This part closes the cylinder of a small pneumatic gripper and sits flat on the robot's adapter. Positions are from the axis and the adapter's face, z = 0.

- Housing: 52 mm across, joint at z = 3, mouth 36 mm wide down to z = 5. Nine M3 threads on a 44 mm circle at 0, ±40, ±76, ±104 and ±136 degrees. A 2 mm pin stands 1.5 mm out of the joint, at radius 22.5 mm and 20 degrees.
- Piston: stops at z = 4 on a 16 mm boss; its rim then lies at z = 5.4.
- A rubber gasket in the joint needs an inner wall.
- Air drillings at radius 21 mm, at 158 and 202 degrees, continue to the adapter and are pluggable with M3 screws. The first also feeds the piston's rear.
- M4 bolts at 60, 180 and 300 degrees on 45 mm, 3 mm dowels at 90 and 270 degrees on 47 mm, and switch cables at 120 and 240 degrees must pass.
- 8 bar inside; piston force 700 N at the stop.
- 1,500 needed yearly.

Everything here but the holes is round, so the cover is turned from 7075 bar, then drilled, notched and hard anodised.

The flange is 3 mm thick. Inside the spigot the plate is 3.6 mm, and as a disc held at 22 mm radius it sees 1.24 × 0.8 × 22² / 3.6² = 37 MPa at 8 bar. The piston's 700 N, spread over its boss, gives more: 0.48 × 2.3 × 700 / 3.6² = 60 MPa, still low for 7075.

A 35.9 mm spigot centres the cover in the housing and backs the gasket from inside. It ends at z = 5.2, 0.2 mm short of the piston's rim. A 3 mm wide gate through it at 158 degrees lets air in behind the piston.

The screws are countersunk and lie 0.15 mm under the face, so nothing touches the adapter before the cover does. The dowel holes are 3.2 mm wide: the dowels locate in the housing and only pass here. Two 7 mm notches in the rim take the cables.

The model, in CadQuery:

```python
"""Rear cover."""

import math
import cadquery as cq

BODY_D = 52
BODY_R = BODY_D / 2
COVER_T = 3
EDGE = 0.4                      # chamfer on the rims
SEAM = 0.2                      # chamfer on each side of the cover's joint
MOUNT_ANGLES = (60, 180, 300)
BRACKET_ANGLES = (120, 240)
CLEAR = {2: 2.2, 2.5: 2.7, 3: 3.4, 4: 4.3}
DRILL_POINT = 140
CSK_HEAD = 2.24                 # head over thread, ISO 10642
MOUNT_R = 22.5
MOUNT_THREAD = 4
DOWEL_R = 23.5
DOWEL_ANGLES = (90, 270)
DOWEL_CLEAR = 3.2
RECESS_D, RECESS_DEPTH = 31.6, 0.4
CENTRE_MARK_D = 0.8
SCREW_R, SCREW_ANGLES = 22, (0, 40, 76, 104, 136, 224, 256, 284, 320)
SCREW_THREAD = 3
SCREW_SINK = 0.15               # heads and plugs lie this far under the face
SCREW_CSK_D = CSK_HEAD * SCREW_THREAD + 2 * SCREW_SINK
NOTCH_D, NOTCH_R = 7, 27        # ways for the switch cables
PIN_R = 22.5
PIN_ANGLE = 20
PIN_CLEAR = 2.1
PIN_CLEAR_DEPTH = 1.8
BORE_D = 35
SEAL_LEAD = 0.5
PILOT_D, PILOT_END = BORE_D + 2 * SEAL_LEAD, 5          # the mouth of the bore centres the cover
PILOT_PLAY = 0.1                # the two coats take 0.06 of it
SPIGOT_R, SPIGOT_BORE, SPIGOT_TOP = (PILOT_D - PILOT_PLAY) / 2, 32, PILOT_END + SEAM
PISTON_Z = COVER_T + 1
AIR_R, AIR_A, AIR_B, AIR_THREAD = 21, 158, 202, 3
GATE_W, GATE_R, GATE_FLOOR = 3, 15, 3.2         # its way on through the cover's spigot

REAR = cq.Plane(origin=(0, 0, 0), xDir=(1, 0, 0), normal=(0, 0, -1))


def polar(r, angle):
    return r * math.cos(math.radians(angle)), r * math.sin(math.radians(angle))


def facing_rear(r, angles):
    """Places on a circle, in the coordinates of the rear plane."""
    return [polar(r, -a) for a in angles]


def point_height(d):
    return d / 2 / math.tan(math.radians(DRILL_POINT / 2))


def drilled(d, depth, mouth=0):
    """The room that a drill leaves under z = 0, with its point and a chamfered mouth."""
    rim = [(d / 2 + mouth, 0), (d / 2, -mouth)] if mouth else [(d / 2, 0)]
    return (
        cq.Workplane("XZ")
        .polyline([(0, 0), *rim, (d / 2, -depth), (0, -depth - point_height(d))])
        .close()
        .revolve(360, (0, 0, 0), (0, 1, 0))
    )


COVER_REAR = [(RECESS_D / 2 - RECESS_DEPTH, RECESS_DEPTH), (RECESS_D / 2, 0), (BODY_R - EDGE, 0), (BODY_R, EDGE)]
COVER_FRONT = [(BODY_R, COVER_T - SEAM), (BODY_R - SEAM, COVER_T), (SPIGOT_R, COVER_T), (SPIGOT_R, PILOT_END), (SPIGOT_R - SEAM, SPIGOT_TOP)]
COVER_HOLLOW = [(SPIGOT_BORE / 2, SPIGOT_TOP), (SPIGOT_BORE / 2, PISTON_Z), (0, PISTON_Z)]

cover = (
    cq.Workplane("XZ")
    .polyline([(0, RECESS_DEPTH + CENTRE_MARK_D / 2), (CENTRE_MARK_D / 2, RECESS_DEPTH), *COVER_REAR, *COVER_FRONT, *COVER_HOLLOW])
    .close()
    .revolve(360, (0, 0, 0), (0, 1, 0))
)
cover = (
    cover.copyWorkplane(cq.Workplane(REAR))
    .pushPoints(facing_rear(SCREW_R, SCREW_ANGLES))
    .cskHole(CLEAR[SCREW_THREAD], SCREW_CSK_D, 90, COVER_T)
    .pushPoints(facing_rear(MOUNT_R, MOUNT_ANGLES))
    .cskHole(CLEAR[MOUNT_THREAD], CLEAR[MOUNT_THREAD] + 2 * SEAM, 90, COVER_T)
    .pushPoints(facing_rear(DOWEL_R, DOWEL_ANGLES))
    .cskHole(DOWEL_CLEAR, DOWEL_CLEAR + 2 * SEAM, 90, COVER_T)
    .pushPoints(facing_rear(AIR_R, (AIR_A, AIR_B)))
    .cskHole(AIR_THREAD, AIR_THREAD + 2 * SEAM, 90, COVER_T)
    .pushPoints(facing_rear(NOTCH_R, BRACKET_ANGLES))
    .hole(NOTCH_D, COVER_T)
)

# Hole for the pin, and the air's gate through the spigot
pin_hole = drilled(PIN_CLEAR, PIN_CLEAR_DEPTH, SEAM).translate((*polar(PIN_R, PIN_ANGLE), COVER_T))
gate = (
    cq.Workplane("XY", origin=(0, 0, GATE_FLOOR))
    .pushPoints([polar(SPIGOT_R, AIR_A)])
    .slot2D(2 * (SPIGOT_R - GATE_R) + GATE_W, GATE_W, AIR_A)
    .extrude(SPIGOT_TOP)
)

result = cover.cut(pin_hole).cut(gate)
```
